- Shaft of a 4000 rpm servo motor.
- Datum: mounting face, distances rearward.
- Output end: 28 j6 from -60 to 0 mm, key 8 x 7 x 40 flush with the end, M10 end thread. An optional seal runs on about 30 mm, between 0 and 8 mm.
- Bearings: 30 mm bore from 12.5 to 28.5 mm; 25 mm bore from 168.6 to 183.6 mm.
- Rotor core: bore 35.96 mm, from 48 to 149.5 mm, with an inward key 4.94 mm wide reaching to 16.2 mm radius. A 5 mm plate lies at each end; all are pressed on from the rear.
- Encoder hub: 1:5 taper, 12 mm at 192.5 mm and 10 mm at 202.5 mm, drawn on by an M5 screw reaching 10 mm in.
- Loads: 48.6 N m peak; 883 N across at -30 mm; 255 N inward.
- 3,000 a year.

The neighbours set most diameters, and stress is low. At the keyway's inner end, counting only a 24 mm core, torsion is 18 MPa and bending 12 MPa, about 33 MPa combined. For strength, plain C45 is enough without hardening. For the optional seal it is not: at 4000 rpm the lip rubs at 6.3 m/s, which calls for about 55 HRC, and unhardened C45 is far softer, so the lip would wear a groove. The 29.9 mm surface must be induction hardened to 55 HRC from 0 to 8 mm before grinding.

The shaft is 262.5 mm long, turned from bar between chuck and centre. Output end, seal surface, journals, core seat and taper are then ground, the seal surface by plunge cut so that no spiral marks carry grease past the lip.

A 42 mm collar ending at 43 mm stops the first plate, so everything on the 36 mm seat is pressed against one face. Shoulders of 37 and 31 mm locate the bearings. Both journals are 0.012 mm over the bearing bore; at the front this press fit alone resists the inward push.

The output keyway is 4 mm deep and open at the end; its 7.98 mm width grips the key. The core's keyway, 5 mm wide and 2 mm deep, opens rearward so keyed packs slide on. It lies on the same line, so both are milled in one setting. The end threads have 60° mouths for the centres.

The part in CadQuery (millimetres):

```python
"""Shaft."""

import math
import cadquery as cq

TAP_DRILL = {5: 4.2, 10: 8.5}
FLANGE_THICK = 14
FRONT_BEARING, FRONT_BEARING_AT = (30, 62, 16), 12.5
REAR_BEARING = (25, 52, 15)
WAVE_ROOM = 2.4
HOUSING_LENGTH = 170
HOUSING_END = FLANGE_THICK + HOUSING_LENGTH
REAR_HUB_FLOOR = 2
STACK, STACK_AT = 101.5, 48
STACK_END = STACK_AT + STACK
CORE_SEAT = 36
CORE_KEY, CORE_KEY_DEPTH = 5, 2
PLATE_THICK = 5
SHAFT, SHAFT_END, SHAFT_STEP, SEAL_JOURNAL = 28, -60, 0, 29.9
KEY_WIDTH = 8
KEYWAY_DEPTH = 4
KEYWAY_LENGTH = 49
KEYWAY = KEY_WIDTH - 0.02  # P9
END_THREAD, END_DRILL, END_MOUTH = 22, 28, 12
BEARING_FIT, FRONT_SHOULDER, COLLAR, COLLAR_LENGTH, REAR_SHOULDER, NECK = 0.012, 37, 42, 7, 31, 20
FRONT_BEARING_END = FRONT_BEARING_AT + FRONT_BEARING[2]
REAR_BEARING_END = HOUSING_END + REAR_HUB_FLOOR - WAVE_ROOM
REAR_BEARING_AT = REAR_BEARING_END - REAR_BEARING[2]
TAPER_AT, TAPER_LENGTH, TAPER_LARGE, TAPER_SMALL = 192.5, 10, 12, 10  # 1 : 5
TAPER_THREAD, TAPER_DRILL, TAPER_MOUTH = 12, 15, 6


def tan(angle):
    return math.tan(math.radians(angle))


def round_body(corners):
    """A round body about Z, its half section through corners (radius, z)."""
    return cq.Workplane("XZ").polyline(corners).close().revolve(360, (0, 0, 0), (0, 1, 0))


def blind_hole(size, thread, drill, mouth):
    """A tapped hole from z = 0 down: the 60 degree mouth, the thread at its major diameter, then the tap drill and its point."""
    core = TAP_DRILL[size] / 2
    return round_body([(0, 0), (mouth / 2, 0), (size / 2, -(mouth - size) / 2 / tan(30)), (size / 2, -thread),
                       (core, -thread), (core, -drill), (0, -drill - core * tan(20))])


COLLAR_END, CORE_SEAT_END, TAPER_END = STACK_AT - PLATE_THICK, STACK_END + PLATE_THICK + 1.5, TAPER_AT + TAPER_LENGTH
FRONT_JOURNAL, REAR_JOURNAL = FRONT_BEARING[0] + BEARING_FIT, REAR_BEARING[0] + BEARING_FIT
SHAFT_FRONT = [(SHAFT - 2, SHAFT_END), (SHAFT, SHAFT_END + 1), (SHAFT, SHAFT_STEP), (SEAL_JOURNAL - 0.6, SHAFT_STEP), (SEAL_JOURNAL, SHAFT_STEP + 0.6), (SEAL_JOURNAL, FRONT_BEARING_AT - 0.5),
               (FRONT_JOURNAL, FRONT_BEARING_AT), (FRONT_JOURNAL, FRONT_BEARING_END), (FRONT_SHOULDER - 1, FRONT_BEARING_END), (FRONT_SHOULDER, FRONT_BEARING_END + 0.5),
               (FRONT_SHOULDER, COLLAR_END - COLLAR_LENGTH - 2.5), (COLLAR, COLLAR_END - COLLAR_LENGTH)]
SHAFT_REAR = [(TAPER_SMALL - 0.6, TAPER_END), (TAPER_SMALL + 0.06, TAPER_END - 0.3), (TAPER_LARGE, TAPER_AT), (TAPER_LARGE, TAPER_AT - 2), (NECK - 1, TAPER_AT - 2), (NECK, TAPER_AT - 2.5),
              (NECK, REAR_BEARING_END + 1), (REAR_JOURNAL - 1.2, REAR_BEARING_END + 1), (REAR_JOURNAL, REAR_BEARING_END), (REAR_JOURNAL, REAR_BEARING_AT), (REAR_SHOULDER - 1, REAR_BEARING_AT),
              (REAR_SHOULDER, REAR_BEARING_AT - 0.5), (REAR_SHOULDER, CORE_SEAT_END), (CORE_SEAT - 1.2, CORE_SEAT_END), (CORE_SEAT, CORE_SEAT_END - 1), (CORE_SEAT, COLLAR_END),
              (COLLAR - 1, COLLAR_END), (COLLAR, COLLAR_END - 0.5)]

shaft = round_body([(0, SHAFT_END), *[(d / 2, z) for d, z in SHAFT_FRONT + SHAFT_REAR[::-1]], (0, TAPER_END)])

keyway = (
    cq.Workplane("ZY", origin=(SHAFT / 2 - KEYWAY_DEPTH, 0, SHAFT_END))
    .slot2D(2 * KEYWAY_LENGTH, KEYWAY)
    .extrude(-10)
)
core_keyway = (  # for the key of the laminations
    cq.Workplane("ZY", origin=(CORE_SEAT / 2 - CORE_KEY_DEPTH, 0, CORE_SEAT_END))
    .slot2D(2 * (CORE_SEAT_END - STACK_AT) + CORE_KEY, CORE_KEY)
    .extrude(-10)
)
end_hole = (
    blind_hole(10, END_THREAD, END_DRILL, END_MOUTH)
    .rotate((0, 0, 0), (1, 0, 0), 180)
    .translate((0, 0, SHAFT_END))
)
taper_hole = blind_hole(5, TAPER_THREAD, TAPER_DRILL, TAPER_MOUTH).translate((0, 0, TAPER_END))

result = shaft.cut(keyway).cut(core_keyway).cut(end_hole).cut(taper_hole)
```
